Two opposed pistons in one bore drive the jaws of an air gripper; 2,000 a year. Along the bore, from the drive pin's axis with the jaw closed, outward positive, in mm:

- Bore 14.3, up to 7 bar from either side, so 112 N. Travel +12.7.
- The 4 mm pin hangs from the jaw through the roof and ends 2.75 below the bore's axis. Pin and bore aren't perfectly in line.
- The roof is open or undercut from -2.68 to +14.9. No seal may reach that stretch.
- Closed stop: the other piston, at -18.9. A 3 mm pin stands upright across the bore there.
- Open stop: the end cap, at +30.3.
- Seals: U-cups 14.3 x 11.1 x 1.6.
- It carries a 7 x 5 magnet toward the inner end and seats an 8.5 mm closing spring at the outer one.
- Up to 100 °C, light grease.

The stops fix the length: 18.9 mm inward of the pin and 30.3 - 12.7 = 17.6 mm outward. I turn it from 6061-T6 and leave it bare, since the bore it slides in has the hard coating.

The seal grooves lie near the ends, with 30.4 mm of skirt between the seals' heels. Over the full travel the inner heel stops just short of the undercut and the outer one starts 0.1 mm beyond the slot. The long skirt, 14.2 mm in diameter, also guides the piston well.

The cross hole is 4.1 mm, so the piston floats a little on its pin. From above it is opened to 5 mm almost down to the axis. The pin therefore pushes near the axis and doesn't tilt the piston.

Pockets in the ends take magnet and spring, with a 7.2 mm web between them. A 3.5 mm notch crosses each end: the inner one, 1.7 mm deep, straddles the upright pin, and a blade in the outer one turns the piston during assembly.

CAD program (OpenSCAD, mm):

```openscad
// Piston. Along z about its cross hole; the spring pocket opens to +z.

$fn = 96;
eps = 0.01;

TRAVEL = 12.7;  // each jaw
DRILL_POINT = 140;
LEAD_IN = 0.3;
BODY_L = 106;
END = BODY_L / 2;
BORE_D = 14.3;
RING_MARGIN = 0.8;
RING_T = 0.5;
JAW_CLOSED_X = 17.5;  // key slot of the closed jaw
DRIVE_PIN_OFFSET = 1.4;
PIN_CLOSED_X = JAW_CLOSED_X + DRIVE_PIN_OFFSET;
BOSS_H = RING_MARGIN + RING_T;
CAP_T = 2.5;
CAP_X = END - BOSS_H - CAP_T;
PISTON_D = BORE_D - 0.1;
PISTON_END_D = 13.5;  // only the long skirt between the seals bears in the bore
PISTON_INNER_L = PIN_CLOSED_X;  // from the eye
PISTON_OUTER_L = CAP_X - PIN_CLOSED_X - TRAVEL;  // from the eye
INNER_LAND = 1.7;
OUTER_LAND = 0.8;
NOTCH_W = 3.5;  // across both lands: a blade in the outer notch turns the piston until the inner one straddles the pivot pin
PISTON_EYE_D = 4.1;  // the piston floats on its pin, since bore and ways come from different set-ups
EYE_RELIEF_D = 5;
EYE_RELIEF_DEPTH = 6.6;  // the pin bears at the piston's axis, and so cannot cock it
CUP_ID = 11.1;
CUP_GROOVE_W = 1.8;
PISTON_WEB = 7.2;
SPRING_POCKET_D = 9;
MAGNET_POCKET_D = 7.1;

ends = [[1, PISTON_OUTER_L, OUTER_LAND, SPRING_POCKET_D],
        [-1, PISTON_INNER_L, INNER_LAND, MAGNET_POCKET_D]];
skirt = PISTON_D / 2;
rim = PISTON_END_D / 2;
root = CUP_ID / 2;

function point_length(d) = d / 2 / tan(DRILL_POINT / 2);

// Drilled down from z = 0
module drilled(d, depth) {
    rotate_extrude()
        polygon([[0, eps], [d / 2, eps], [d / 2, -depth], [0, -depth - point_length(d)]]);
}

// Half of the section, from the eye to one end
module end_profile(s, length, land, pocket) {
    heel = length - land - CUP_GROOVE_W;
    outline = [
        [0, 0], [skirt, 0], [skirt, heel], [root, heel],
        [root, length - land], [rim, length - land], [rim, length - LEAD_IN],
        [rim - LEAD_IN, length], [pocket / 2 + LEAD_IN, length],
        [pocket / 2, length - LEAD_IN], [pocket / 2, PISTON_WEB / 2], [0, PISTON_WEB / 2]
    ];
    polygon([for (p = outline) [p[0], s * p[1]]]);
}

// Across the land, down to the groove; its floor is the top of the groove's root
module notch(length, land) {
    difference() {
        translate([-NOTCH_W / 2, -skirt, length - land - eps])
            cube([NOTCH_W, PISTON_D, land + 2 * eps]);
        cylinder(h = length - land, r = root);
    }
}

module eye() {
    sink = EYE_RELIEF_D / 2 + LEAD_IN;
    translate([0, skirt, 0]) rotate([-90, 0, 0]) {
        drilled(EYE_RELIEF_D, EYE_RELIEF_DEPTH);
        translate([0, 0, -PISTON_D - eps])
            cylinder(h = PISTON_D + 2 * eps, d = PISTON_EYE_D);
        // 90 degree countersink
        translate([0, 0, -sink])
            cylinder(h = sink + eps, r1 = 0, r2 = sink + eps);
    }
}

module piston() {
    difference() {
        rotate_extrude()
            for (e = ends) end_profile(e[0], e[1], e[2], e[3]);
        for (e = ends)
            mirror([0, 0, e[0] < 0 ? 1 : 0]) notch(e[1], e[2]);
        eye();
    }
}

piston();
```
